The rear cover closes a servo motor and carries an adapter with an encoder, about 0.9 kg, which puts roughly 0.5 N m on it. Dust and oil mist must stay out. Datum: the housing's rear face; 90° is up, seen from behind.

The housing is 57 mm across with a 54 mm bore. Four M3 tie screws pull on the cover at 45° on a 48 mm circle, with 5.5 × 3 mm heads on 0.4 mm washers. The adapter sits flat behind, centred by its 31.75 mm bore, with four M3 screws at 0° on the same circle, set in thread locker. A 2 mm dowel stands 2 mm out of the housing at radius 24.5, 260°.

Inside, a fixed winding ends 3.2 mm ahead of the datum, and a hub 16 mm across turns, up to 5.5 mm behind it. Its set screw, at 3 mm, must be reached at 292.5° with the motor closed. The 6.35 mm shaft passes through at 40 rev/s. A coupling starts at 13.3 mm. Yearly need: 500.

A 6 mm disc of 6061 is enough, since the load is small and the tie screws clamp it all round. It is turned from both sides, then drilled and tapped, the dowel hole and the set screw's hole in a jig.

A spigot of 53.96 × 1.7 mm centres it in the housing. On the back, a pilot of 31.71 × 4.6 mm takes the adapter and also houses a 12.7 × 3.2 mm lip seal, so the seal adds no length. The pilot ends 2.7 mm short of the coupling.

Counterbores 4.5 mm deep sink the tie screws below the adapter's face and leave 3.2 mm of metal under the washers. The hub turns in an 18 mm recess, with 1 mm around it and 0.7 mm at its end.

A radial 3.3 mm hole at 292.5° admits the key to the set screw. Its outer 6 mm is tapped M4 for a plug. The adapter's four holes are tapped right through into the motor; the thread locker on their screws keeps the mist out.

The part in CadQuery (millimetres):

```python
"""Rear cover. z = 0 is the housing's rear face, and z runs backward; names that end in _X are stations from the motor's mounting face, 112 mm ahead of it."""

import math
import cadquery as cq

PITCH = {2.5: 0.45, 3: 0.5, 4: 0.7}
CLEAR = {2.5: 2.9, 3: 3.4, 4: 4.5}
LEAD = 0.3  # lead-in of bores, spigots and shaft ends
SLIP = 0.04  # play of a spigot, off the shaft
BODY_D, MOTOR_L = 57, 118
COVER_X = 112
SCREW_R = 24  # circle of the tie screws and of the adapter's screws
TIE_SINK_D = 6.4
TIE_SINK = 4.5
REGISTER_D = 31.75  # the adapter's bore, for the pilots of motor and encoder
STATOR_D = 54
COVER_SPIGOT = 1.7
SHEET, STACK_SHEETS, STACK_X = 0.5, 120, 17  # the motor's stator stack, from whose end the dowel is placed
STACK_L = SHEET * STACK_SHEETS
STACK_END_X = STACK_X + STACK_L
DOWEL_HOLE = 2.05
DOWEL_R = 24.5
DOWEL_ANGLE = 260
REAR_DOWEL_L = 40
DOWEL_IN = 3
DOWEL_ROOM = 1
REAR_DOWEL_X = STACK_END_X - DOWEL_IN
COVER_HOLE_D = 7.5
COVER_PILOT_H = 4.6
SEAL_D = 12.7
SEAL_W = 3.2
TRIM_X = 115
TRIM_ANGLE = 292.5
TRIM_TAP = 6
COVER_ROOM_D, COVER_ROOM_X = 18, 118.2


def polar(r, angle):
    return r * math.cos(math.radians(angle)), r * math.sin(math.radians(angle))


TIES = [polar(SCREW_R, 45 + 90 * k) for k in range(4)]
DOWEL = polar(DOWEL_R, DOWEL_ANGLE)
ADAPTER_SCREWS = [polar(SCREW_R, 90 * k) for k in range(4)]


def step(d, z0, z1):
    """A round step from z0 to z1."""
    return cq.Workplane("XY", origin=(0, 0, z0)).circle(d / 2).extrude(z1 - z0)


face = MOTOR_L - COVER_X
top = face + COVER_PILOT_H
front_plane = cq.Workplane("XY", origin=(0, 0, -COVER_SPIGOT))
face_plane = cq.Workplane("XY", origin=(0, 0, face))
top_plane = cq.Workplane("XY", origin=(0, 0, top))

cover = (
    step(BODY_D, 0, face).edges("%CIRCLE").chamfer(LEAD)
    .union(step(STATOR_D - SLIP, -COVER_SPIGOT, 0).edges("<Z").chamfer(LEAD))
    .union(step(REGISTER_D - SLIP, face, top).edges(">Z").chamfer(LEAD))
)
cover = (
    cover.copyWorkplane(top_plane)
    .pushPoints([(0, 0)])
    .cboreHole(COVER_HOLE_D, SEAL_D, SEAL_W)
    .faces(">Z")
    .edges(cq.selectors.RadiusNthSelector(0))
    .chamfer(LEAD)
    .cut(step(COVER_ROOM_D, -COVER_SPIGOT, COVER_ROOM_X - COVER_X))
)
cover = cover.copyWorkplane(face_plane).pushPoints(TIES).cboreHole(CLEAR[3], TIE_SINK_D, TIE_SINK)
cover = cover.cut(front_plane.pushPoints(ADAPTER_SCREWS).circle(3 / 2).extrude(COVER_SPIGOT + face))
dowel_end = REAR_DOWEL_X + REAR_DOWEL_L + DOWEL_ROOM - COVER_X
cover = cover.cut(step(DOWEL_HOLE, -COVER_SPIGOT, dowel_end).translate((*DOWEL, 0)))

# the way to the resolver hub's set screw
trim = cq.Plane(origin=(0, 0, TRIM_X - COVER_X), xDir=(0, 0, 1), normal=(*polar(1, TRIM_ANGLE), 0))
cover = cover.cut(cq.Workplane(trim).circle((4 - PITCH[4]) / 2).extrude(BODY_D / 2))
cover = cover.cut(cq.Workplane(trim).workplane(offset=BODY_D / 2 - TRIM_TAP).circle(4 / 2).extrude(TRIM_TAP + 1))

result = cover
```
